- Job: clamp the outer rings of a bearing pair in an aluminium frame, close the frame's front, and carry the rod's home stop.
- Datum: the front face of the outer rings (21 mm outside, 18 mm inside), forward positive.
- Frame: 21 mm bore from 0; M22 × 1 thread from 19 mm to the front face at 27.5 mm. Nothing may stand proud of that face.
- Turning inside: a rotor, 17.2 mm at its widest, reaching to 21 mm.
- Sliding through the middle: a 4 mm screw.
- In front, both seated at 23 mm: a spiral cover, 14 mm outside and 10.5 mm inside, to be centred; within it, a bonded buffer ring 8 mm across.
- Loads: 128 N from the bearings; an estimated 600 N rearward on the buffer.
- The front is open to dry room air. 1,500 a year.

Clamp, end wall and stop lie on one axis within 27.5 mm, so I make them one turned sleeve. It is free-cutting steel, nickel-plated because its front is exposed.

The sleeve is 27.3 mm long and ends 0.2 mm below the frame's face. Only the front 6.5 mm is threaded; behind a thread relief it is 20.9 mm across and slides freely down the bore to the outer rings. Inside, an 18 mm bore clears the rotor by 0.4 mm all round and by 0.5 mm at its end. 

A 1.5 mm wall, with a 4.5 mm hole for the screw, carries the buffer. At 600 N, acting some 4 mm inside the wall's rim, it bends with about 140 MPa. In front of it a pocket 14.2 mm across and 4.3 mm deep centres the spiral cover.

That leaves a narrow rim for tightening. Two 1.5 mm holes at 8.75 mm radius fit between pocket and thread and take a pin spanner.

The part in build123d (millimetres):

```python
"""Bearing retainer. Its rear face, on the bearing's outer ring, is at z = 0."""

from math import radians, tan
from build123d import *

POINT = 140  # drill point
LEAD_IN = 0.3
FRONT_BEARING = (12, 14.9, 18, 21, 5)  # 71801, a matched pair back to back: clamping both rings gives its preload
BEARING_W = FRONT_BEARING[4]
BEARING_AT = 36
BEARING_END_AT = BEARING_AT + 2 * BEARING_W
SPIRAL_AT = 69
SPIRAL_D = 14
RETAINER_M = 22
RETAINER_THREAD_L = 6.5
RETAINER_L, RETAINER_D, RETAINER_BORE, RETAINER_WALL = 27.3, 20.9, 18, 1.5
RETAINER_RELIEF_D, RETAINER_RELIEF_W = 20.5, 2
RETAINER_POCKET_D, ROD_HOLE = SPIRAL_D + 0.2, 4.5
SPANNER_D, SPANNER_DEPTH, SPANNER_R = 1.5, 2.5, 8.75


def drill_tip(diameter):
    return diameter / 2 / tan(radians(POINT / 2))


def turned(profile):
    """The solid of revolution of an outline of (diameter, z)."""
    with BuildPart() as solid:
        with BuildSketch(Plane.XZ) as outline:
            with BuildLine():
                Polyline(*[(d / 2, z) for d, z in profile], close=True)
            make_face()
        revolve(outline.sketch, axis=Axis.Z)
    return solid.part


def retainer_outside():
    thread, run_in = RETAINER_L - RETAINER_THREAD_L, (RETAINER_M - RETAINER_RELIEF_D) / 2
    relief = thread - RETAINER_RELIEF_W
    return [(RETAINER_D - 2 * LEAD_IN, 0), (RETAINER_D, LEAD_IN), (RETAINER_D, relief), (RETAINER_RELIEF_D, relief), (RETAINER_RELIEF_D, thread),
            (RETAINER_M, thread + run_in), (RETAINER_M, RETAINER_L - run_in), (RETAINER_RELIEF_D, RETAINER_L)]


floor = SPIRAL_AT - BEARING_END_AT
wall = floor - RETAINER_WALL
body = turned([*retainer_outside(), (RETAINER_POCKET_D + 2 * LEAD_IN, RETAINER_L), (RETAINER_POCKET_D, RETAINER_L - LEAD_IN), (RETAINER_POCKET_D, floor),
               (ROD_HOLE, floor), (ROD_HOLE, wall), (RETAINER_BORE, wall), (RETAINER_BORE, LEAD_IN), (RETAINER_BORE + 2 * LEAD_IN, 0)])
spanner = turned([(0, 0), (SPANNER_D, 0), (SPANNER_D, -SPANNER_DEPTH), (0, -SPANNER_DEPTH - drill_tip(SPANNER_D))])
with BuildPart() as retainer:
    add(body)
    with Locations((0, 0, RETAINER_L)):
        with PolarLocations(SPANNER_R, 2):
            add(spanner, mode=Mode.SUBTRACT)

result = retainer.part
```
